A hose adapter on a pool cleaner is made in two halves, and this is the lower one, which clicks onto a swivel. Heights are from the swivel's shoulder, on which it rests. The swivel's taper is 38 mm across there and 37.3 mm at 31.8 mm up, where two spring fingers carry barbs that reach 39 mm diameter and need a ledge to catch on. The upper half is polypropylene and closes the top for good. Its rim is a plug of 63.2 mm diameter, from 30.8 to 34 mm up, and its inner skirt, bored 41 mm behind a wider lead-in, is welded round a 41.6 mm sleeve from 28.6 to 31.8 mm. Lifting pulls with 40 N, and a wet hand must be able to pull the adapter off. We make 30,000 a year, for chlorinated water and sun.

The upper half fixes the material, since only PP welds to PP. A sleeve fits the taper with 0.12 mm of play all round and ends square at 31.8 mm. That end is the ledge for the barbs. Because this half stops there, the pocket above the ledge belongs to the other half, and neither needs an undercut core.

Round the sleeve stands a collar 65 mm across, from 20 to 34 mm up. It steps out 11.5 mm from the sleeve, so fingers can pull on it. It is hollow with a 2.2 mm wall, since a solid ring would sink in moulding and cost plastic.

Inside the collar's mouth, a lead-in centres the plug, and a 0.3 mm overlap melts in the ultrasonic weld. The skirt melts onto the sleeve's end with the same overlap, and the two welds shut water out of the hollow. A bevelled entry at the bottom helps the sleeve onto the swivel. Core and cavity part straight along the axis.

CAD program (CadQuery, mm):

```python
"""Adapter socket. The lower half of the adapter; z = 0 is its mouth. The spigot's fingers click over the end of its sleeve."""

from math import radians, tan
import cadquery as cq

DRAFT = 0.6
WELD_SHEAR, WELD_LEAD, WELD_STEP = 0.3, 0.7, 3.2  # shear joint of an ultrasonic weld: the overlap that melts, its lead-in and its depth
CUFF_D = 38
ADAPTER_D = 42
ADAPTER_WALL = 2.2
ADAPTER_PLAY = 0.12
RUFF_D, RUFF_AT, RUFF_L = 65, 20, 14
K = tan(radians(DRAFT))


def shear_recess(r, depth=WELD_STEP):
    """The wall that a tongue of radius r shears into, as (radius, depth) from its mouth: a lead-in, a 45 degree step, and the overlap that melts."""
    return [(r + 0.1, 0), (r + 0.05, WELD_LEAD), (r - WELD_SHEAR, WELD_LEAD + WELD_SHEAR + 0.05), (r - WELD_SHEAR - 0.03, depth)]


def cuff_radius(z):
    """The plain taper of a 38 mm pool hose cuff, at a height above its shoulder."""
    return CUFF_D / 2 - z * K


LID_AT, LID_R = RUFF_AT + RUFF_L - ADAPTER_WALL, RUFF_D / 2 - 0.9
SLEEVE_R = ADAPTER_D / 2 - 0.2

r, ruff, top = ADAPTER_D / 2, RUFF_D / 2, RUFF_AT + RUFF_L
recess = [(radius, top - depth) for radius, depth in shear_recess(LID_R)]

result = (
    cq.Workplane("XZ")
    .polyline([
        (cuff_radius(0) + ADAPTER_PLAY + 0.6, 0),
        (r - 0.25, 0),
        (r, RUFF_AT),
        (ruff - 1, RUFF_AT),
        (ruff - 0.2, RUFF_AT + 0.8),
        (ruff, top),
        *recess,
        (ruff - ADAPTER_WALL, top - WELD_STEP),
        (ruff - ADAPTER_WALL - 0.2, RUFF_AT + ADAPTER_WALL),
        (r, RUFF_AT + ADAPTER_WALL),
        (SLEEVE_R, LID_AT),
        *[(cuff_radius(z) + ADAPTER_PLAY, z) for z in (LID_AT, 1.5)],
    ])
    .close()
    .revolve(360, (0, 0, 0), (0, 1, 0))
)
```
